- Job: carries vacuum and filtrate along a six-place laboratory filtration manifold, and is the beam that holds its six stations.
- Datum: mid-length, on the tube's axis.
- End plates: 30 mm bores, 12 mm thick, centred at ±390 mm. An M6 screw rises through each plate from below and must keep the tube from rolling or sliding.
- Valves: six male R1/4 necks from above, at ±67.5, ±202.5 and ±337.5 mm. Gauge length 6 mm, made up 9 mm.
- Ends: a hose connector and a plug, both male R3/8, gauge length 6.4 mm, made up 8 to 9 mm.
- Load: 60 N shared over the stations, and a rolling moment of 2.4 N m.
- Environment: acidified filtrate, ethanol, 121 °C steam, 0.9 bar vacuum. A brush must pass from end to end.
- Need: 500 a year.

The threads decide this part, not the load. I use one length of 30 mm 316L tube with an 8 mm wall and thread it directly, so there are no welds to crack or trap residue.

Each port has a 14 mm spot face 1.8 mm deep, just enough to cut a full flat circle on the round tube. Below it, 6.2 mm of closed thread remains above the 14 mm bore, more than the neck's 6 mm gauge length. A 7 mm wall would leave 5.2 mm. The bore also stays under the 15 mm core drill of the end threads.

The tube is 798 mm long and stands 3 mm beyond each plate. Its ends are turned 0.05 mm under size to slide in. Flats 6.5 mm wide and 1.5 mm deep take the screws and lock the tube both ways.

It is sawn, then turned and threaded at the ends. Ports and flats are cut in one holding, which keeps them square to each other. Polishing and passivating finish it.

CAD program (CadQuery, mm):

```python
"""Header tube. Lies along x, with the ports up and the flats down."""

import math
import cadquery as cq

STATIONS = 6
PITCH = 135
SPAN = 768  # between the plates
EDGE = 0.5  # usual chamfer
DRILL_POINT = 118
DRILL_SLOPE = 1 / math.tan(math.radians(DRILL_POINT / 2))
PIPE_D = 13.157
END_D = 16.662
END_DRILL = 15
TUBE_D = 30
TUBE_WALL = 8  # under each spot face the thread is a closed ring for more than its gauge length
TUBE_BORE = TUBE_D - 2 * TUBE_WALL
SPOT_D, SPOT_DEPTH = 14, 1.8  # flat mouth of a valve's port
END_THREAD, END_DEPTH = 12, 14.5  # threaded and drilled
JOURNAL_PLAY = 0.05  # in the plate
PROUD = 3  # beyond the plate
LOCK_DEPTH, LOCK_W = 1.5, 6.5  # sunk flat for the set screw, whose sides locate the plate
PLATE_T = 12
JOURNAL_L = PLATE_T + PROUD
STATION_Y = [(i - (STATIONS - 1) / 2) * PITCH for i in range(STATIONS)]
PLATE_Y = [side * (SPAN + PLATE_T) / 2 for side in (-1, 1)]
END_Y = SPAN / 2 + JOURNAL_L

journal_r, drilled = (TUBE_D - JOURNAL_PLAY) / 2, END_Y - END_DEPTH
section = [
    (drilled - (END_DRILL - TUBE_BORE) / 2 * DRILL_SLOPE, TUBE_BORE / 2),
    (drilled, END_DRILL / 2),
    (END_Y - END_THREAD, END_DRILL / 2),
    (END_Y - END_THREAD, END_D / 2),
    (END_Y - EDGE, END_D / 2),
    (END_Y, END_D / 2 + EDGE),
    (END_Y, journal_r - EDGE),
    (END_Y - EDGE, journal_r),
    (SPAN / 2, journal_r),
    (SPAN / 2, TUBE_D / 2),
]
tube = (
    cq.Workplane("XY")
    .polyline(section + [(-x, y) for x, y in reversed(section)])
    .close()
    .revolve(360, (0, 0, 0), (1, 0, 0))
    .copyWorkplane(cq.Workplane("XY", origin=(0, 0, TUBE_D / 2)))
    .pushPoints([(x, 0) for x in STATION_Y])
    .cboreHole(PIPE_D, SPOT_D, SPOT_DEPTH, TUBE_D / 2)
)
locks = (
    cq.Workplane("XY", origin=(0, 0, LOCK_DEPTH - TUBE_D / 2))
    .pushPoints([(x, 0) for x in PLATE_Y])
    .rect(LOCK_W, TUBE_D)
    .extrude(-2 * LOCK_DEPTH)
)

result = tube.cut(locks)
```
